- A transport strap runs through a hole in a load on a 50.8 mm thick machine plate. Its first end is screwed to one edge of the plate. This piece anchors its second end to the opposite edge, so that the strap can be drawn tight between them.
- Measure from the corner where the plate's top meets that edge.
- Anchor: an M8 screw into the edge, 16 mm below the top, with a 3 mm spacer between plate and strip.
- Corner: covered by foam squeezed to 3 mm, with an outer radius of 7 mm. The foam reaches 95 mm in over the top.
- Joint: the strap comes down towards the edge at 19.7° to the plate and lies on top of this piece. A crimp sleeve, 32 mm long and made for two 16 x 0.5 mm strips, is centred 114 mm in from the edge and 44 mm up.
- Tension 1.5 kN; possible damp on the way.
- Each machine takes two: 40 a year.

With both ends screwed to the plate, a one-piece strap could not be pulled tight. This short tail gives the strap something to be drawn along and crimped to.

- It is cut from 16 x 0.5 mm spring steel, which fills its half of the sleeve, then bent and thinly painted against rust. The full strip carries 1,500/(16 x 0.5) = 188 MPa, but beside the 9 mm screw hole this rises to 429 MPa, too much for mild steel.
- One bend, of 7 mm inside radius, follows the foam round the corner. It leaves the upper leg at 19.7°, so the two strips lie flat together in the sleeve.
- The upper leg is 150 mm long from the corner of the bend. That puts the whole sleeve beyond the foam, with open space under it for the crimping tool, and gives a 50 mm lap for a 32 mm sleeve.
- The lower leg ends 12 mm below the hole's centre, still on the plate's edge.

The model, in CadQuery:

```python
"""Strap tail. x runs across the plate from its middle, so the brief's corner is at x = 457.2, y = 0; y is the height over the plate's top, and z runs along the edge from the strip's middle."""

from math import sqrt
import cadquery as cq

PLATE_W = 914.4
DRIVE_D = 38.1
DRIVE_EDGE = 42
SLING_DROP = 16
BAR_X = 25
BAR_H = 203
STRAP_W, STRAP_T, STRAP_FLAT, STRAP_LAP, STRAP_SEAL_AT = 16, 0.5, 72, 50, 125
PAD_T = 4
PAD_FITTED = 3
CLEAR = {4: 4.5, 5: 5.5, 6: 6.6, 8: 9, 10: 11, 12: 13.5}
EDGE = PLATE_W / 2
STRAP_R = PAD_T + PAD_FITTED
STRAP_RISE = BAR_H - DRIVE_EDGE - sqrt(DRIVE_D**2 - (STRAP_W + 2.5)**2) / 2 + STRAP_T / 2  # height of the strap's middle line where it passes through a hole in the load
STRAP_KNEE = cq.Vector(EDGE + PAD_FITTED + STRAP_T / 2, 1.2)
STRAP_CREST = cq.Vector(BAR_X + STRAP_FLAT / 2, STRAP_RISE)
STRAP_WAY = (STRAP_CREST - cq.Vector(0, STRAP_T) - STRAP_KNEE).normalized()
STRAP_JOINT = STRAP_KNEE + STRAP_WAY * STRAP_SEAL_AT
TAIL_PATH = [cq.Vector(STRAP_KNEE.x, -SLING_DROP - 12), STRAP_KNEE, STRAP_JOINT + STRAP_WAY * (STRAP_LAP / 2)]


def bent_strip(path, radius, thickness, width, start=0):
    """Sheet bent once to the left along a middle line in XY, with one inner radius; its width runs up from z = start."""
    tail, knee, tip = path
    way_in = (knee - tail).normalized()
    way_out = (tip - knee).normalized()
    side_in = cq.Vector(way_in.y, -way_in.x) * (thickness / 2)
    side_out = cq.Vector(way_out.y, -way_out.x) * (thickness / 2)
    corner = (side_in + side_out) * (1 / (1 + way_in.dot(way_out)))
    middle = knee + cq.Vector(0, 0, start + width / 2)
    return (
        cq.Workplane("XY", origin=(0, 0, start))
        .polyline([
            tail + side_in, knee + corner, tip + side_out,
            tip - side_out, knee - corner, tail - side_in,
        ])
        .close()
        .extrude(width)
        .edges(cq.selectors.NearestToPointSelector((middle - corner).toTuple()))
        .fillet(radius)
        .edges(cq.selectors.NearestToPointSelector((middle + corner).toTuple()))
        .fillet(radius + thickness)
    )


path = TAIL_PATH

hole = (
    cq.Workplane("YZ", origin=(path[0].x, -SLING_DROP, 0))
    .circle(CLEAR[8] / 2)
    .extrude(STRAP_T, both=True)
)
strap = bent_strip(path, STRAP_R, STRAP_T, STRAP_W, -STRAP_W / 2).cut(hole)

result = strap
```
